This frame carries the latch and lock of a 5U server cover. In mm from the front's middle: x to the latch, y up, z to the server, which starts at 25.

- Steel face, 1 thick, 444 x 220, rim 14 deep. Tabs 12 wide fold over the frame at y ±31 (ends), x ±60 (top), x ±110 (bottom). Windows 28.5 x 207 from |x| 183.
- Right ear at x -223: slots 34 tall at y 84, 0, -69; z 15.5 to 19.5.
- Latch plate, z 16.1 to 19.1: hooks 23 wide at y 0, ±61, the middle one forked 4.3; on their backs noses 14.6 wide, to z 24.6; slots for 6.1 pins at (167, ±72).
- Paddle on the plate's front, 72 tall, x 169 to 190, from z 3.4; it slides 6.8 inward with the plate.
- Springs, 6 across, push from x 134.8, y ±50.
- M12 lock, 10.5 flats, at (147, 0); its nut bears on the frame at z 11.5.
- Cover at z 19.45, 2.9 screws at (142, ±16), (167, ±72).
- Middle 240 x 170 open.
- 100 N outward; 60 °C; V-0; no side cores; 20,000 yearly.

So many guides, seats and bosses in one piece call for an injection moulding. PC-ABS V-0 is tough and meets the fire class. Walls are 2 mm, and bosses are cored from the front to keep them even.

The frame nests in the face with 0.5 mm of room. PC-ABS grows by 70e-6 per K and steel by 12e-6. Clamped at the lock, the frame therefore outgrows the face by 368 mm × 58e-6 × 40 K = 0.85 mm toward the tab end, which therefore has 1 mm.

Each hook runs under two lips, which take the outward pull. A window in front of every lip lets the mould open straight. A 4 mm key in the end wall guides the forked hook; the other hooks have 0.7 mm of side play, so heat can't jam them.

The three ear tabs are 32 mm tall and 3 mm thick, thinned by 1.5 mm over the last 7 mm so that the cover can swing on them. The opening, 279 x 191.5 mm, clears the drive area, and its walls run back to the server.

The model, in CadQuery:

```python
"""Frame."""

from math import cos, radians, sin, tan
import cadquery as cq

WIDTH, HEIGHT, WAIST = 444, 220, 204
LIFT = 1.2  # the perforated waist lies this far above the middle of the ears
FLARE_X, FLARE = 192, 24  # where an ear starts to fall toward the waist, and its angle
BAND_LEAN = 24  # the top edge slopes up toward the server
DRAFT = 1
SHEET, FACE_DEPTH, FLARE_DEPTH = 1, 14, 8.5  # the grille has no ribs, so the sheet alone bears a hand's push
BEND_R = 0.8
OUTER_R = BEND_R + SHEET
WINDOW_IN, WINDOW_OUT, WINDOW_H, WINDOW_R = 183, 211.5, 207, 3
WINDOW_BEVEL = (13, 7.5)
FOLD_W, FOLD_L, FOLD_OVER = 12, 2.5, 15  # tabs, clinched over the frame's wall so far past square
FOLD_TOP_X, FOLD_BOTTOM_X, FOLD_Y = 60, 110, 31
PLAIN, BAND = (DRAFT, FACE_DEPTH, []), (BAND_LEAN, FACE_DEPTH, [-FOLD_TOP_X, FOLD_TOP_X])
END_SIDES = [PLAIN, PLAIN, (DRAFT, FACE_DEPTH, [-FOLD_Y, FOLD_Y]), PLAIN, (BAND_LEAN, FLARE_DEPTH, [])]
SIDES = [*END_SIDES, BAND, *END_SIDES[::-1], (DRAFT, FACE_DEPTH, [-FOLD_BOTTOM_X, FOLD_BOTTOM_X])]
WALL, DEPTH = 2, 25
NEST_GAP, GROWTH = 0.5, 0.5
SEAT, END_FIT, SIDE_FIT = 0.5, 0.4, 2.5  # notches for the tabs: those at the ends set the frame's height in the face
OVERHANG = 0.5  # the collars stand inside the cut edges of the windows
FLOOR = SHEET + WALL
BED = 16  # depth of the window collars, on which the slider lies
OPENING_X, OPENING_Y = (-146, 133), (-89.5, 102)
TOP_RAIL_Z, FOOT_Y = 12, 100  # the top rail is a channel behind the slots of the top edge, on two feet
BAR_Y, BAR_W, BAR_T = 90.5, 5.5, 2.5
TAB_YS, TAB_W, TAB_TIP = (84, 0, -69), 32, 230  # unevenly spaced: the bezel fits one way up
TAB_LEAD, TAB_RIB_Y = (7, 1.5), 11  # the tabs taper, so that the bezel swings on them
BOSS_D, PILOT_D, PILOT_L, CORE_D = 6.4, 2.4, 10, 3.4
GUIDE_X, GUIDE_Y, POST_X, POST_Y = 167, 72, 142, 16
BOSSES = [(x, side * y) for x, y in ((GUIDE_X, GUIDE_Y), (POST_X, POST_Y)) for side in (1, -1)]
RIB, ROOT_R, FRAME_R, CORNER_R = 1.5, 0.6, 1, 4
LOCK_X = 147
LOCK_D = 12
LOCK_FLATS = 10.5
LOCK_FIT = 0.2
NUT_Z = 11.5
CAM_REACH = 12
CAM_PLAY = 0.4
PLAY = 0.35
SIDE_PLAY = 0.7
SLIDER_Z, SLIDER_T = BED + 0.1, 3
SLIDER_BACK = SLIDER_Z + SLIDER_T
SLIDER_IN = LOCK_X + CAM_REACH + CAM_PLAY
SLIDER_OUT = 218.1
LIP_Z = SLIDER_BACK + 0.2  # closer than the cover, so that the frame's lips take a pull on the hooks
FITTING_SHIFT = 10  # the hooks clear the lips of the frame when the slider is this far in
HOOK_YS, HOOK_W, HOOK_TIP = (61, 0, -61), 23, 228
NOSE_W = 14.6
GUIDE_KEY = 4
PADDLE_H = 72
SPRING_D = 6
SPRING_YS = (50, -50)
SPRING_Z = SLIDER_Z
PAD = (2.5, 6, 3)
COVER_Z = SLIDER_BACK + PLAY
SCREW_D = 2.9
SLOPE = tan(radians(DRAFT))


def corners(out):
    """Corners of the face's outline, with each side moved outward by out(its lean). Side k starts at corner k."""
    def quarter(lean, lift):
        ear, waist = HEIGHT / 2 + out(DRAFT), WAIST / 2 + lift + out(lean)
        start = FLARE_X - out(lean) / sin(radians(FLARE))
        return [(start - (HEIGHT / 2 - y) / tan(radians(FLARE)), y) for y in (waist, ear)] + [(WIDTH / 2 + out(DRAFT), ear)]

    half = [(x, -y) for x, y in quarter(DRAFT, -LIFT)] + quarter(BAND_LEAN, LIFT)[::-1]
    return half + [(-x, y) for x, y in half[::-1]]


def rim(z, inset):
    """Corners of the outline at depth z, inset from the face's outer skin."""
    leaning = min(z, FACE_DEPTH)
    return corners(lambda lean: leaning * tan(radians(lean)) + (z - leaning) * SLOPE - inset / cos(radians(lean)))


def pan(inset, front, back=FACE_DEPTH):
    """A block that follows the rim of the face from depth front to back, inset from its skin."""
    def outline(z):
        plan = rim(z, inset)
        return [(max(x, min(plan)[0] + GROWTH), y, z) for x, y in plan]

    near, far = outline(front), outline(back)
    sides = [(near[k - 1], near[k], far[k], far[k - 1]) for k in range(len(near))]
    faces = [cq.Face.makeFromWires(cq.Wire.makePolygon(loop, close=True)) for loop in (near, far, *sides)]
    form = cq.Workplane(obj=cq.Solid.makeSolid(cq.Shell.makeShell(faces)))
    return form.edges().filter(lambda e: e.BoundingBox().zlen > 1).fillet(max(CORNER_R - inset, 1))


def tab_folds():
    """Planes on the axes of the tabs' folds, with x inward."""
    starts = corners(lambda lean: -OUTER_R * tan(radians(45 - lean / 2)))
    folds = []
    for k, (lean, depth, tabs) in enumerate(SIDES):
        a, b = cq.Vector(*starts[(k + 1) % len(SIDES)]), cq.Vector(*starts[k])
        root = cq.Plane(origin=(a + b) * 0.5, xDir=b - a, normal=(0, 0, 1))  # y is outward
        rise = depth - OUTER_R * (1 - sin(radians(lean)))
        for x in tabs:
            origin = root.toWorldCoords((x, rise * tan(radians(lean)), OUTER_R + rise))
            folds.append(cq.Plane(origin=origin, xDir=root.yDir * -1, normal=(0, 0, 1)))
    return folds


def window(side, grow):
    """A drafted block through a window, grown all around."""
    (run, fall), top = WINDOW_BEVEL, WINDOW_H / 2
    half = [(WINDOW_IN, top - fall), (WINDOW_IN + run, top), (WINDOW_OUT, top)]
    outline = half + [(x, -y) for x, y in half[::-1]]
    points = [(side * x, y) for x, y in outline[::-side]]
    face = cq.Face.makeFromWires(cq.Wire.makePolygon(points, close=True))
    wire = face.fillet2D(WINDOW_R, face.Vertices()).outerWire().offset2D(grow)[0]
    return cq.Workplane("XY").add(wire).toPending().extrude(BED, taper=DRAFT)


def prism(xs, ys, zs, radius=0, taper=DRAFT):
    """A drafted block between the given x, y and z, narrowing toward the server by taper."""
    height = zs[1] - zs[0]
    grow = height * tan(radians(max(-taper, 0)))
    plan = cq.Sketch().rect(abs(xs[1] - xs[0]) + 2 * grow, abs(ys[1] - ys[0]) + 2 * grow)
    if radius:
        plan = plan.vertices().fillet(radius + grow).reset()
    block = cq.Workplane("XY").placeSketch(plan).extrude(height, taper=abs(taper))
    if taper < 0:  # the wide end is at the back
        block = block.rotate((0, 0, 0), (1, 0, 0), 180).translate((0, 0, height))
    return block.translate((sum(xs) / 2, sum(ys) / 2, zs[0]))


def pilot(depth):
    """A cored hole for a thread-forming screw, its mouth on z = 0."""
    lead = (SCREW_D - PILOT_D) / 2
    return [cq.Solid.makeCone(PILOT_D / 2 - depth * SLOPE / 2, PILOT_D / 2, depth, cq.Vector(0, 0, -depth)),
            cq.Solid.makeCone(PILOT_D / 2 - lead, SCREW_D / 2, 2 * lead, cq.Vector(0, 0, -2 * lead))]


def about(middle, width):
    return middle - width / 2, middle + width / 2


def lock_hole():
    grow = NUT_Z * SLOPE / 2
    flats = prism(about(LOCK_X, LOCK_FLATS + LOCK_FIT + 2 * grow), about(0, 2 * LOCK_D), (0, NUT_Z), taper=DRAFT / 2)
    return (
        cq.Workplane("XY", origin=(LOCK_X, 0, 0))
        .circle((LOCK_D + LOCK_FIT) / 2 + grow)
        .extrude(NUT_Z, taper=DRAFT / 2)
        .intersect(flats)
    )


def wedge(section, width):
    """A section in x and z, extruded along y."""
    return cq.Workplane("XZ").polyline(section).close().extrude(width / 2, both=True)


def tab_notch(fit):
    """Room for a folded tab, about the axis of its fold, with x inward. The tab bears on the slope; the flat clears the fold."""
    slope, reach = tan(radians(FOLD_OVER)), FOLD_L + BEND_R
    crest = BEND_R / cos(radians(FOLD_OVER))
    seat = [(-WALL, -WALL), (2 * reach, -WALL), (2 * reach, crest - 2 * reach * slope), ((crest - SEAT) / slope, SEAT), (-WALL, SEAT)]
    room = prism((-SHEET, reach), about(0, FOLD_W + fit), (-SHEET, DEPTH - FACE_DEPTH + SHEET), taper=-DRAFT)
    return room.cut(wedge(seat, 2 * FOLD_W))


def frame_outside():
    """The frame before it is cored out from behind."""
    skin, wing = SHEET + NEST_GAP, HOOK_W / 2 + SIDE_PLAY + LIP_Z * SLOPE
    body = pan(skin, SHEET).edges("<Z").fillet(FRAME_R)
    body = body.union(pan(skin, FACE_DEPTH, DEPTH))
    feet = [body.intersect(prism(about(x, RIB), (FOOT_Y, HEIGHT), (0, DEPTH), taper=-DRAFT / 2)) for x in (FOLD_TOP_X, -FOLD_TOP_X)]
    body = body.cut(prism(OPENING_X, OPENING_Y, (0, DEPTH), CORNER_R))
    body = body.cut(prism(OPENING_X, (0, HEIGHT), (0, TOP_RAIL_Z)))
    for foot in feet:  # the tabs of the top edge clinch the rail down on these
        body = body.union(foot)
    for side in (1, -1):
        body = body.cut(window(side, -OVERHANG))
        for y in (BAR_Y, -BAR_Y):  # cross bars
            body = body.union(prism((side * (WINDOW_IN - 1), side * (WINDOW_OUT + 1)), about(y, BAR_W), (BED - BAR_T, BED), taper=-DRAFT))
        for y in HOOK_YS:  # ways for the edges of the hooks, each under a lip
            body = body.cut(prism((SLIDER_OUT - 1, HOOK_TIP), (y + side * NOSE_W / 2, y + side * wing), (0, LIP_Z)))
    for y in TAB_YS:  # fixed tabs, for the right rack ear
        body = body.union(prism((-TAB_TIP, 1 - SLIDER_OUT), about(y, TAB_W), (SLIDER_Z, DEPTH), 1, -DRAFT))
    body = body.cut(lock_hole())
    cores = cq.Workplane("XY").pushPoints(BOSSES).circle(CORE_D / 2).extrude(COVER_Z - PILOT_L, taper=DRAFT)
    return body.cut(cores)


inset, cheek, inner = SHEET + NEST_GAP + WALL, SPRING_D / 2 + PLAY + RIB / 2, OPENING_X[1] + 1
around = (OPENING_X[0] - WALL, OPENING_X[1] + WALL)
# Ribs from the inner wall brace the lock's sleeve and the bosses, and cup the springs.
ribs = [((inner, end), side * y, top) for side in (1, -1) for y, end, top in (
    (LOCK_D / 3, LOCK_X - LOCK_D / 2, NUT_Z - 1), (POST_Y, POST_X, BED), (GUIDE_Y, WINDOW_IN, BED))]
ribs += [((inner, SLIDER_IN + PAD[0]), y, SPRING_Z - SPRING_D / 2 - PLAY) for y in SPRING_YS]
ribs += [((inner, SLIDER_IN - FITTING_SHIFT - 1), y + dy, SLIDER_BACK) for y in SPRING_YS for dy in (cheek, -cheek)]
ribs += [((-WIDTH / 2, -WINDOW_OUT), y + dy, BED - 0.5) for y in TAB_YS for dy in (TAB_RIB_Y, -TAB_RIB_Y)]  # behind the fixed tabs

hollow = pan(inset, FLOOR).union(pan(inset, FACE_DEPTH, DEPTH))
hollow = hollow.cut(prism(around, (OPENING_Y[0] - WALL, OPENING_Y[1] + WALL), (0, DEPTH), CORNER_R + WALL))
hollow = hollow.cut(prism(around, (0, HEIGHT), (0, TOP_RAIL_Z + WALL)))
for side in (1, -1):  # window collars
    hollow = hollow.cut(window(side, WALL - OVERHANG))
hollow = hollow.cut(cq.Workplane("XY").pushPoints(BOSSES).circle(BOSS_D / 2).extrude(COVER_Z, taper=DRAFT / 2))
# sleeve for the lock
sleeve = cq.Workplane("XY", origin=(LOCK_X, 0, 0)).circle(LOCK_D / 2 + WALL + NUT_Z * SLOPE).extrude(NUT_Z, taper=DRAFT / 2)
hollow = hollow.cut(sleeve)
hollow = hollow.edges("<Z").fillet(ROOT_R)
hollow = hollow.union(prism(about(WINDOW_IN, 4 * WALL), about(0, PADDLE_H + 2), (FLOOR, BED), taper=-DRAFT))  # way for the paddle
for xs, y, top in ribs:
    hollow = hollow.cut(prism(xs, about(y, RIB), (FLOOR, top), taper=DRAFT / 2))

(run, fall), way = TAB_LEAD, NOSE_W / 2 + SIDE_PLAY
lead = wedge([(run - TAB_TIP, SLIDER_BACK), (-run - TAB_TIP, SLIDER_BACK), (-run - TAB_TIP, SLIDER_BACK - 2 * fall)], TAB_W + 1)

frame = frame_outside().cut(hollow)
for y in TAB_YS:
    frame = frame.cut(prism((-TAB_TIP - 1, 2 - SLIDER_OUT), about(y, TAB_W + 1), (SLIDER_BACK, DEPTH), taper=-DRAFT))
    frame = frame.cut(lead.translate((0, y, 0)))
for y in HOOK_YS:  # the noses run between the lips, on a sill; the middle one straddles the guide key
    for ys in [about(y, 2 * way)] if y else [(GUIDE_KEY / 2, way), (-GUIDE_KEY / 2, -way)]:
        frame = frame.cut(prism((SLIDER_OUT - 1, HOOK_TIP), ys, (BED, DEPTH), taper=-DRAFT))
for fold in tab_folds():
    fit = END_FIT if abs(fold.origin.x) > WINDOW_OUT else SIDE_FIT
    frame = frame.cut(cq.Workplane(obj=tab_notch(fit).val().moved(fold.location)))
for x, y in BOSSES:
    for cone in pilot(PILOT_L):
        frame = frame.cut(cq.Workplane(obj=cone.translate(cq.Vector(x, y, COVER_Z))))

result = frame
```
